We need the outer half of an armour clamp for a cable gland. A nut pushes it along the cable, and it wedges steel wires onto a cone inside it.

Take zero at its front face, which rests on the cone's flange when there are no wires. The cone has a 19.6 mm shank to 4 mm, then tapers 20° a side to 16.7 mm at 8 mm. Wires are 0.9 to 1.25 mm thick. The ring slides in a 24 mm bore, whose end face comes up to 9 mm. The nut's ledge bears at 11 mm, outside 22.1 mm diameter; the nut's M28 × 1.5 internal thread must pass over the ring.

The ring goes over 16.5 mm of bared armour, and the cut end of an outer sheath up to 20 mm should tuck into its back. Thrust is 4.1 kN, and fault current passes through. Outdoor use; 10,000 a year.

Inside, a 20° taper matches the cone, so the wires are pressed along the slope and not at one edge. It runs from 22.3 to 18 mm. The wide end clears 1.25 mm wire lying on the 19.6 mm shank by 0.1 mm a side, and the narrow end passes the 16.5 mm armour.

Outside, 23.8 mm slides in the 24 mm bore. The flange is 26 mm, just under the nut thread's 26.4 mm crests, to give the ledge the widest bearing: about 139 mm², or 4,100 / 139 = 29 MPa. It is 1.5 mm thick and starts at 9.5 mm, so it stays 0.5 mm clear of the bore's end. A 1.5 mm chamfer opens the back to 21 mm for the sheath.

The ring is turned and parted from round bar in leaded brass C360, then nickel plated. It conducts well and needs no special tooling.

CAD program (OpenSCAD, mm):

```openscad
// Armour ring.

$fn = 96;

GUIDE_D = 24;
TAPER = tan(20);
SLIDE_D = GUIDE_D - 0.2;  // slides in the 24 mm bore
RING_L = 11;
RING_BORE = 18;  // goes over the bared armour, 16.5 at most
RING_FLANGE_D = 26;
RING_FLANGE_T = 1.5;
SKIRT_BORE = 22.3;  // clears armour wire of 1.25 round the shank
SKIRT_L = 1.3;  // meets the cone's flange with the tapers 0.35 apart: they grip armour from 0.4
RING_CHAMFER = 1.5;  // takes the cut end of the outer sheath
RIM = 0.1;  // edge break on thin rims
RING_BORE_Z = SKIRT_L + (SKIRT_BORE - RING_BORE) / 2 / TAPER;

// Corners [diameter, z] as points of a half section.
function half(corners) = [for (c = corners) [c[0] / 2, c[1]]];

module ring() {
    flange_z = RING_L - RING_FLANGE_T;
    rotate_extrude()
        polygon(half([
            // skirt and flange
            [SLIDE_D - 2 * RIM, 0],
            [SLIDE_D, RIM],
            [SLIDE_D, flange_z],
            [RING_FLANGE_D, flange_z],
            [RING_FLANGE_D, RING_L - RIM],
            [RING_FLANGE_D - 2 * RIM, RING_L],
            // taper that wedges the armour on the cone
            [RING_BORE + 2 * RING_CHAMFER, RING_L],
            [RING_BORE, RING_L - RING_CHAMFER],
            [RING_BORE, RING_BORE_Z],
            [SKIRT_BORE, SKIRT_L],
            [SKIRT_BORE, 0]
        ]));
}

ring();
```
